Front half of a desk robot's lower housing, 5,000 a year. Joint face z = 0, seam y = 0, this half toward +y.

- Connector: body radius 32.7; flange radius 34.2, z 10.2 to 12.2, with 3 mm keyways 4.5 mm off the axes, the front one at x = -4.5.
- Mating blades, 7.2 wide and 9.8 high, pass the lower edge at x = 0 to 7.2 in front and y = 0 to 7.2 on the -x side, out to radius 35.
- Circuit board: z 20 to 21.6, radius 37.3, cut straight at y = 30.5, 2 mm edge notches at x = ±18.3 that end at y = 28.8.
- Padded battery: 34 wide, z 37.2 to 55.3, reaching y = 28.1.
- Motor: axis z = 95, 32 wide, face y = 16, with a cover 19.6 wide out to y = 19, M2 × 12 screws at x = ±13.5, z = 72.5; 26 N each at stall.
- Back half: 2.9 × 9.5 screws at x = ±29, z = 44, in tubes ending at y = 11.7.
- Push button: a 1.4 mm zigzag line, 22 × 15 mm, centred at z = 25.6.

The arm sweeps everything above z = 82.5. Desk falls happen.

A half shell open at the seam can hold everything and still leave a mould in one pull, so it is injection moulded in ABS with a 2.2 mm wall.

The outside starts at 35 mm radius, level with the mating face. It swells to 42.8 mm, which gives the board's edge only about 0.2 mm at its tightest, at z = 20 and some 14 mm from the seam. It then narrows to a rectangular neck that ends at z = 82, under the sweeping arm. Routing the board's edge can use up that 0.2 mm, so its radius must come down to 37 mm before it is made, which leaves half a millimetre.

Inside, 1.3 mm fins do the holding. Two are slotted for the board, key into its notches and lie along the battery's sides; four more cradle its padded end. A groove traps the connector's flange, with small ribs that crush as the halves close, so it cannot rattle. A wedge stops it turning.

Bosses of 6.6 mm carry the motor screws' 26 N into the wall, and their heads sink into counterbores. The window is 1.7 mm wide, 0.15 mm clear each side of the button's line.

The model, in build123d:

```python
"""Lower front shell."""

import functools
import math
from build123d import *

LOWER_AXIS = 95  # joint face to the motor's axis
WALL = 2.2
RIB = 1.3
DRAFT = 1
RIB_DRAFT = 0.6
LEAD_IN = 0.4
SKIN = 2
BLADE_W = 7.2
BLADE_TAPER = 6  # degrees, on the blade's back and outer end
BLADE_PLAY = 0.15  # each side
SLOT_H = 10.2
BACK_Z = SLOT_H + SKIN
PLATE_R = 32.5
FLANGE_R = 34.2
KEY_X, KEY_W, KEY_R = 4.5, 3, 32.9  # keyways in the flange
RETAINER_T = 1.8
SEAT_Z = BACK_Z + RETAINER_T
PILOT_D, BOSS_D, SCREW_HOLE_D, RECESS_D = 2.3, 6, 3.2, 6
LOWER_ROWS = ((0, 35, 35, 24.7, 24.7), (7.5, 36.3, 36.3, 25.7, 25.7), (15, 38.4, 38.4, 27.1, 27.1), (22.5, 41, 41, 29, 29),
              (30, 42.8, 42.8, 30.3, 30.3), (37.5, 42.8, 42.9, 30.3, 30.7), (45, 41, 41.4, 29.4, 30.7), (52.5, 37, 38, 27.6, 29.8),
              (60, 31.8, 33.6, 25, 28), (67.5, 25.8, 28.6, 22, 25.6), (75, 20.4, 24.1, 19.2, 23.1), (82, 19.1, 22.2, 18.3, 22))
SEAM_LAP, SEAM_PLAY = 1.3, 0.2  # the stepped lip
SEAM_DRAFT = 1.6  # the neck's flat sides leave the seam with draft
LEDGE_START, GROOVE_PLAY = 10, 0.3  # the connector's groove begins this far from the seam
CRUSH_X, CRUSH_D, CRUSH = (10, 22), 0.9, 0.1  # ribs in that groove, which the closing halves crush on the flange
LOWER_SCREW = (29, 44, 28.5)  # x and height of the shell screws, y of their pilot holes' floor
WELL_SEAT, WELL_WALL = 10, 1.7  # the screw wells reach past the seam
PLUG_NOTCH = (22, 7)  # in the neck, over the servo's sockets
FAR = 50  # a reach beyond every shell wall
PULSE = ((-10.4, 0), (-3.6, 0), (-2.6, 7), (0, 7), (0, -7), (2.6, -7), (3.6, 0), (10.4, 0))
PULSE_W = 1.4
PULSE_PLAY = 0.15
PULSE_ROOT = 35  # the cut starts inside the wall
BOARD_Z = 20
BOARD_T = 1.6
BOARD_TOP = BOARD_Z + BOARD_T
FIN_X = 18.3
FIN_KEY_Y = 29
FIN_GRIP = 3.5
BOARD_SLOT_PLAY = 0.3
TACT_H = 4
BUTTON_Z = BOARD_TOP + TACT_H
BATTERY_SIZE, BATTERY_Z = (34, 52, 15.5), 38.5
PAD_SIZE = (30, 48, 2)
PAD_SQUEEZE = 0.65
END_PAD_SIZE, END_PAD_SQUEEZE = (30, 13, 3), 0.9
CRADLE_X, CRADLE_GRIP, SIDE_GRIP = (4, 12), 8.5, 12  # the ribs at each end; how far they and the flat side walls reach along the pack
SERVO_HALF = 16
SERVO_COVER_Y = 19
SERVO_COVER_W = 19.6
SERVO_HOLE_X, SERVO_HOLE_Z = 13.5, (-6.5, -14.5, -22.5, -30.5)
SERVO_SCREW_Z, SERVO_SCREW_Y, SERVO_BOSS_D = SERVO_HOLE_Z[2], 23, 6.6
M2_HOLE_D, M2_HEAD_ROOM = 2.3, 4.3
UP = (Align.CENTER, Align.CENTER, Align.MIN)
ACROSS = Plane((0, 0, 0), x_dir=(-1, 0, 0), z_dir=(0, 1, 0))  # looks along a half shell's pull; its y is the height
FACE_END = Plane((0, 0, 0.05), z_dir=(0, -math.sin(math.radians(RIB_DRAFT)), 1))  # a half shell's rim, drafted toward its crown


def slope(degrees):
    return math.tan(math.radians(degrees))


def post(d, root, tip, draft=RIB_DRAFT):
    """A drafted round post on z, d across at its tip."""
    with BuildPart() as part:
        with BuildSketch(Plane.XZ):
            Polygon((0, root), (d / 2 + abs(tip - root) * slope(draft), root), (d / 2, tip), (0, tip), align=None)
        revolve()
    return part.part


def turned(*profile):
    """A body of revolution about z from (radius, z) points."""
    with BuildPart() as part:
        with BuildSketch(Plane.XZ):
            Polygon(*profile, align=None)
        revolve()
    return part.part


def bore(d, floor, mouth, draft=RIB_DRAFT):
    """A round hole on z, d across at half its depth, with a lead-in at its mouth."""
    lead = math.copysign(LEAD_IN, mouth - floor)
    lean = (abs(mouth - floor) - LEAD_IN) / 2 * slope(draft)
    return turned((0, floor), (d / 2 - lean, floor), (d / 2 + lean, mouth - lead), (d / 2 + lean + 2 * LEAD_IN, mouth + lead), (0, mouth + lead))


def bow(start, end, lean):
    """A round arc that leaves its chord by lean (radians), as a cubic."""
    start, end = Vector(start), Vector(end)
    handle = (end - start) / (3 * math.cos(lean / 2) ** 2)
    Bezier(start, start + handle.rotate(Axis.Z, -math.degrees(lean)), end - handle.rotate(Axis.Z, math.degrees(lean)), end)


def inset_rows(rows, inset):
    """The rows of a surface that lies inset under the skin, and runs a little past both open ends."""
    moved = []
    for k, (z, a, b, x, y) in enumerate(rows):
        below, above = rows[max(k - 1, 0)], rows[min(k + 1, len(rows) - 1)]
        da, db, dx, dy = ((v - u) / (above[0] - below[0]) for u, v in zip(below[1:], above[1:]))
        side, crown = 2 * math.atan2(a - x, y), 2 * math.atan2(b - y, x)
        in_x = math.hypot(1, dx * math.cos(side) + dy * math.sin(side)) / (math.cos(side) + math.sin(side))
        in_y = math.hypot(1, dy * math.cos(crown) + dx * math.sin(crown)) / (math.cos(crown) + math.sin(crown))
        past = 0.2 * abs(inset) * ((k == len(rows) - 1) - (k == 0))
        moved.append((z + past, a - inset * math.hypot(1, da), b - inset * math.hypot(1, db), x - inset * in_x, y - inset * in_y))
    return moved


@functools.cache
def bulb(rows, inset=0.0):
    """Half a bulb, round at the face and square at the neck. It reaches past the seam, for the lip."""
    lap = SEAM_LAP + 0.2 + 0.2 * abs(inset)
    with BuildPart() as part:
        for z, a, b, x, y in inset_rows(rows, inset):
            with BuildSketch(Plane.XY.offset(z)):
                with BuildLine():
                    side = math.atan2(a - x, y + lap)
                    side -= max(0, math.radians(SEAM_DRAFT) - side / 8)
                    bow((a, -lap), (x, y), side)
                    bow((x, y), (-x, y), 2 * math.atan2(b - y, x))
                    bow((-x, y), (-a, -lap), side)
                    Line((-a, -lap), (a, -lap))
                make_face()
        loft()
    return part.part


def along_pull(shape, *places):
    """Copies of a shape drawn on z, laid along a half shell's pull at (x, height)."""
    return [Pos(x, 0, z) * ACROSS.location * shape for x, z in places]


def pair(x, z):
    return (-x, z), (x, z)


def fins(x, *profile):
    """Two drafted ribs at +x and -x, from an outline of (y, height) points."""
    tip = min(y for y, _ in profile)
    root = RIB / 2 + (FAR - tip) * slope(RIB_DRAFT)
    with BuildPart() as part:
        with BuildSketch(Plane.YZ):
            Polygon(*profile, align=None)
        extrude(amount=FAR, both=True)
        with BuildSketch():
            with Locations((-x, 0), (x, 0)):
                Polygon((-RIB / 2, tip), (RIB / 2, tip), (root, FAR), (-root, FAR), align=None)
        extrude(amount=2 * FAR, mode=Mode.INTERSECT)
    return part.part


def screw_well(grow=0.0, root=FAR):
    """The recess of a shell screw, drawn on z; grown, the tube round it."""
    return post(RECESS_D + 2 * grow, root, -WELL_SEAT - grow, DRAFT)


def rim_notch(turn):
    """Where a mating blade shows in a half shell's rim: at its crown (turn 0) or beside its seam (turn 90)."""
    foot = BLADE_W + 2 * BLADE_PLAY + slope(BLADE_TAPER)
    head = foot - (SLOT_H + 1) * slope(BLADE_TAPER)
    with BuildPart() as notch:
        with BuildSketch(Plane.XZ.rotated((0, 0, turn)).offset(-PLATE_R + 1)):
            Polygon((0, -1), (foot, -1), (head, SLOT_H), (0, SLOT_H + head * slope(3) * (turn > 0)), align=None)
        extrude(amount=-FAR)
    return notch.part


def neck_end(rows):
    """The plane in which a half shell's neck ends."""
    top, _, crown, _, _ = rows[-1]
    return Plane((0, crown, top - 0.05), z_dir=(0, -slope(RIB_DRAFT), 1))  # level but for its draft


def screw_holes(axis_z, screw, back):
    """Counterbores, wells and holes that are reached from outside a half shell."""
    servo_screws = pair(SERVO_HOLE_X, axis_z + SERVO_SCREW_Z)
    with BuildPart() as cuts:
        add(along_pull(post(M2_HEAD_ROOM, FAR, SERVO_SCREW_Y), *servo_screws))
        add(along_pull(post(M2_HOLE_D, SERVO_SCREW_Y, SERVO_HALF), *servo_screws))
        if back:
            add(along_pull(screw_well(), *pair(*screw[:2])))
            add(along_pull(post(SCREW_HOLE_D, -WELL_SEAT, -WELL_SEAT - WELL_WALL), *pair(*screw[:2])))
    return cuts.part


def crush_ribs():
    """Beads on the groove's lower ledge press the connector's flange against the upper one; two ribs across the groove centre it; a wedge keys it."""
    r, key_y = CRUSH_D / 2, KEY_R + 0.2
    with BuildPart() as ribs:
        add(fins(CRUSH_X[1], (SERVO_HALF, SLOT_H - 1), (FAR, SLOT_H - 1), (FAR, BACK_Z + 0.5), (SERVO_HALF, BACK_Z + 0.5)))
        Cylinder(FLANGE_R - CRUSH / 4, FAR, mode=Mode.SUBTRACT)
        for x in CRUSH_X:
            tip = math.sqrt((PLATE_R + 0.6) ** 2 - x ** 2)
            add(along_pull(turned((0, tip), (0.2, tip), (r, tip + 0.5), (r + 0.06, tip + 6), (0, tip + 6)), *pair(x, SLOT_H + CRUSH - r)))
        with BuildSketch(Plane.XY.offset(SLOT_H - 1)):
            with Locations((-KEY_X, key_y)):
                half = KEY_W / 2
                Polygon((0.2 - half, 0), (half - 0.2, 0), (half, 0.4), (half + 0.05, 5), (-half - 0.05, 5), (-half, 0.4), align=None)
        extrude(amount=SKIN + 2)
    return ribs.part


def half_shell(rows, axis_z, screw, back, inside=()):
    """What the front and back halves share: wall, lip, connector groove, servo seats and screw fittings. The back half has the wells."""
    top, screws = rows[-1][0], pair(*screw[:2])
    boss_z, seat_z = axis_z + SERVO_SCREW_Z, axis_z + SERVO_HOLE_Z[3] - 1
    ledge_r, taper = PLATE_R + 0.4, (FAR - PLATE_R) * slope(2 * DRAFT)
    with BuildPart() as fittings:
        for near, way in ((SLOT_H - GROOVE_PLAY, -1), (BACK_Z + 0.05, 1)):  # the groove that traps the connector's flange
            add(turned((ledge_r, near), (FAR, near - way * taper), (FAR, near + way * (RIB + taper)), (ledge_r, near + way * RIB)))
        split(bisect_by=ACROSS.offset(LEDGE_START))
        add(crush_ribs())
        with BuildSketch(Plane.YZ):  # the deck that closes the neck round the servo
            Polygon((SERVO_HALF, top - 1.5), (FAR, top - 2.3), (FAR, top), (SERVO_HALF, top), align=None)
        extrude(amount=FAR, both=True)
        with BuildSketch(Plane.XY.offset(top)):
            Rectangle(SERVO_COVER_W + 0.6, 2 * SERVO_COVER_Y + 0.4)
        extrude(amount=-3, mode=Mode.SUBTRACT)
        add(along_pull(post(SERVO_BOSS_D, FAR, SERVO_HALF), *pair(SERVO_HOLE_X, boss_z)))
        add(fins(SERVO_HOLE_X, (SERVO_HALF, seat_z), (FAR, seat_z - 1), (FAR, boss_z - 1), (SERVO_HALF, boss_z - 2)))
        add(along_pull(screw_well(WELL_WALL) if back else post(BOSS_D, FAR, WELL_SEAT + WELL_WALL), *screws))
        for shape in inside:
            add(shape)
        add(bulb(rows, WALL / 4), mode=Mode.INTERSECT)
        split(bisect_by=ACROSS)
    with BuildPart() as lip:  # the back half's tongue, or the front half's rebate
        play = 0 if back else SEAM_PLAY
        with Locations((0, 0, SEAT_Z + 1 - play)):
            Box(2 * FAR, 2 * (SEAM_LAP + play), top - SEAT_Z - 4 + 2 * play, align=UP)
        add(bulb(rows, WALL / 2 + SEAM_PLAY / 2 - play), mode=Mode.INTERSECT)
    with BuildPart() as seam:
        Box(2 * FAR, 5, 4 * FAR, align=(Align.CENTER, Align.MAX, Align.CENTER))
        add(lip.part, mode=Mode.SUBTRACT if back else Mode.ADD)
    with BuildPart() as shell:
        add(bulb(rows))
        add(bulb(rows, WALL), mode=Mode.SUBTRACT)
        add(fittings.part)
        add(seam.part, mode=Mode.SUBTRACT)
        if back:
            add(along_pull(screw_well(WELL_WALL, 3), *screws))
            with BuildSketch(ACROSS.offset(SERVO_HALF)):
                with Locations((0, top)):
                    RectangleRounded(PLUG_NOTCH[0], 2 * PLUG_NOTCH[1], 1)
            extrude(amount=FAR, mode=Mode.SUBTRACT)
        else:
            add(along_pull(bore(PILOT_D, screw[2], WELL_SEAT + WELL_WALL), *screws), mode=Mode.SUBTRACT)
        add(screw_holes(axis_z, screw, back), mode=Mode.SUBTRACT)
        add([rim_notch(0), rim_notch(90)], mode=Mode.SUBTRACT)
        split(bisect_by=neck_end(rows), keep=Keep.BOTTOM)
        split(bisect_by=FACE_END)
    return shell.part


def lower_fins():
    """Slotted fins that hold the board's edge and lie flat along the battery's sides, and the cradle for its padded ends."""
    tip, under, over = FIN_KEY_Y - FIN_GRIP, BOARD_Z, BOARD_TOP + BOARD_SLOT_PLAY
    shelf = BATTERY_Z - PAD_SIZE[2] + PAD_SQUEEZE
    roof = BATTERY_Z + BATTERY_SIZE[2] + PAD_SIZE[2] - PAD_SQUEEZE
    end = BATTERY_SIZE[1] / 2 + END_PAD_SIZE[2] - END_PAD_SQUEEZE
    mouth, reach = (BATTERY_SIZE[1] / 2 - grip for grip in (CRADLE_GRIP, SIDE_GRIP))
    side = fins(FIN_X, (FAR, under - 4), (tip, under - 2.4), (tip, under - 0.5), (tip + 0.7, under), (FIN_KEY_Y, under), (FIN_KEY_Y, over),
                (tip + 0.7, over), (tip, over + 0.5), (tip, shelf - 4), (reach, shelf + 2), (reach, roof - 3), (FAR, roof - 2))
    ends = [fins(x, (FAR, shelf - 2.7), (mouth, shelf - 2.2), (mouth, shelf - 0.9), (mouth + 2, shelf - 0.1), (end, shelf), (end, roof),
                 (mouth + 2, roof + 0.1), (mouth, roof + 0.9), (mouth, roof + 2.3), (FAR, roof + 4)) for x in CRADLE_X]
    return side, *ends


def pulse(width, draft=0.0):
    """The pulse line, width wide at its root, drawn along the pull."""
    with BuildPart() as part:
        for (x0, z0), (x1, z1) in zip(PULSE, PULSE[1:]):
            with BuildSketch(ACROSS.offset(PULSE_ROOT)):
                with Locations(((x0 + x1) / 2, BUTTON_Z + (z0 + z1) / 2)):
                    SlotCenterToCenter(math.hypot(x1 - x0, z1 - z0), width, rotation=math.degrees(math.atan2(z1 - z0, x1 - x0)))
            extrude(amount=FAR - PULSE_ROOT, taper=draft)
    return part.part


with BuildPart() as shell:
    add(half_shell(LOWER_ROWS, LOWER_AXIS, LOWER_SCREW, False, lower_fins()))
    add(pulse(PULSE_W + 2 * PULSE_PLAY), mode=Mode.SUBTRACT)

result = shell.part
```
